This bracket ties one side arm of a drone to its frame; 300 a year. Distances run from the aircraft's centre, heights from the arm's axis.

The arm's root tube, 32 mm across, sits in two 5 mm thick eyes, facing the bracket at 90 and 126 mm. Each eye has a slot 10.4 mm high and 6.4 wide, 32 mm down, and an M3 screw 43 mm down, and is bonded to the bracket with epoxy. A 4 mm dowel comes down through the tube at 96 mm and ends 29 mm down. A deck sheet lies 21 mm down, with an M3 screw at 120 mm.

Below, a plate at -152 mm offers M3 screws at 52 and 66 mm, through a 30 mm hole in a thin shell. A 3 mm ring, its underside at -73, ends at 67.5 mm and has an M3 screw at 61 mm.

Worst load: 110 N upward at 800 mm.

The load wants to tip the bracket's top inward about its foot. A screw alone would take that badly, so a shoulder bears on the ring's edge: 110 x 741 / 80 = about 1,000 N on 6 x 3 mm, or 56 MPa. A small round relief at the foot of the shoulder lets the ring seat fully.

All of this lies in one upright plane, so a flat 6 mm plate does the job, laser-cut, with M3 holes tapped into its edges. The thickness fits the eyes' slots and leaves 1.5 mm each side of an M3 thread. Tenons 10 mm high enter the slots and, once epoxy fills the 0.2 mm above and below them, carry the eyes' vertical load, so the screws only hold them on.

I estimate up to 245 MPa at the notches, about where 6061 yields, hence 7075. A four-sided window takes weight from the middle. The dowel hole is reamed in a jig, because it sets the arm.

The model, in build123d:

```python
"""Side bracket."""

from build123d import *

BELLY_Z = -152
ROOT_D = 32
DOWEL_HOLE = 4.03
ROOT_DOWEL_L = 45
ROOT_DOWEL_IN = 6
DOWEL_POINT = 1.2
BRACKET_T = 6
LEDGE_Z = -73
FOOT_L = 26
FOOT_H = 5
FOOT_PITCH = 14
DECK_Z = -21
SIDE = dict(foot=59, seat=61, shoulder=67.5, column=90, face=126, top=DECK_Z, window=[(53, -135), (70, -135), (103, -74), (58, -93)])
EYE_T = 5
EYE_FOOT_Z = -49
EYE_SCREW_Z = -43
TENON_Z = -32
TENON_H = 10
BRACKET_TAP, SEAT_EDGE, SHOULDER_RELIEF, SHOULDER_LEAD = 10, 7, 1.5, (1, 2)
RING_T = 3
TRAY_Z = LEDGE_Z + RING_T
WEB_SCREW_IN = 6
ON_BASE = (Align.CENTER, Align.CENTER, Align.MIN)


def rounded(points):
    """A polygon of (x, y, corner radius)."""
    with BuildSketch() as sketch:
        with BuildLine():
            Polyline([p[:2] for p in points], close=True)
        make_face()
        for x, y, r in points:
            if r:
                fillet(sketch.vertices().sort_by_distance((x, y, 0))[0], r)
    return sketch.sketch


def bracket_blank(foot, seat, shoulder, column, face, top, window):
    """x is the distance from the middle of the aircraft, y the height."""
    toe, heel, neck = foot - FOOT_L / 2, foot + FOOT_L / 2, EYE_FOOT_Z - 1
    outline = rounded([(toe, BELLY_Z, 0), (heel, BELLY_Z, 0), (heel, BELLY_Z + FOOT_H, 3), (face, neck, 0), (face, top, 0), (column, top, 0),
                       (column, neck - 3, 8), (shoulder + SHOULDER_LEAD[0], TRAY_Z + SHOULDER_LEAD[1], 0), (shoulder, TRAY_Z, 0), (shoulder, LEDGE_Z, 0),
                       (seat - SEAT_EDGE, LEDGE_Z, 2), (toe, BELLY_Z + 2 * BRACKET_TAP, 12)])
    opening = rounded([(r, z, 4) for r, z in window])
    with BuildSketch() as sketch:
        add(outline)
        with Locations(((column + face) / 2, TENON_Z)):
            Rectangle(face - column + 2 * EYE_T, TENON_H)
        add(opening, mode=Mode.SUBTRACT)
        with Locations((shoulder - SHOULDER_RELIEF, LEDGE_Z)):
            Circle(SHOULDER_RELIEF, mode=Mode.SUBTRACT)
    return sketch.sketch


def bracket_taps(b):
    """Mouth and inward direction of each M3 hole in a bracket's edges."""
    middle = BRACKET_T / 2
    return ([((b["foot"] + side * FOOT_PITCH / 2, BELLY_Z, middle), (0, 1, 0)) for side in (-1, 1)] + [((b["seat"], LEDGE_Z, middle), (0, -1, 0))]
            + [((b["column"], EYE_SCREW_Z, middle), (1, 0, 0)), ((b["face"], EYE_SCREW_Z, middle), (-1, 0, 0))]
            + [((b["face"] - WEB_SCREW_IN, b["top"], middle), (0, -1, 0))])


def bracket_dowel(b):
    """Mouth, direction and depth of the reamed hole in its top."""
    return (b["column"] + ROOT_DOWEL_IN, b["top"], BRACKET_T / 2), (0, -1, 0), b["top"] + ROOT_DOWEL_L - ROOT_D / 2 + 1


b = SIDE

blank, (mouth, inward, depth) = bracket_blank(**b), bracket_dowel(b)
with BuildPart() as part:
    extrude(blank, amount=BRACKET_T, dir=(0, 0, 1))
    with Locations([Plane(at, z_dir=way) for at, way in bracket_taps(b)]):
        Cylinder(1.5, BRACKET_TAP, align=ON_BASE, mode=Mode.SUBTRACT)
        Cylinder(1.25, BRACKET_TAP + 2, align=ON_BASE, mode=Mode.SUBTRACT)
    with Locations(Plane(mouth, z_dir=inward)):
        Cylinder(DOWEL_HOLE / 2, depth, align=ON_BASE, mode=Mode.SUBTRACT)
        with Locations((0, 0, depth)):
            Cone(DOWEL_HOLE / 2, 0, DOWEL_POINT, align=ON_BASE, mode=Mode.SUBTRACT)

result = part.part
```
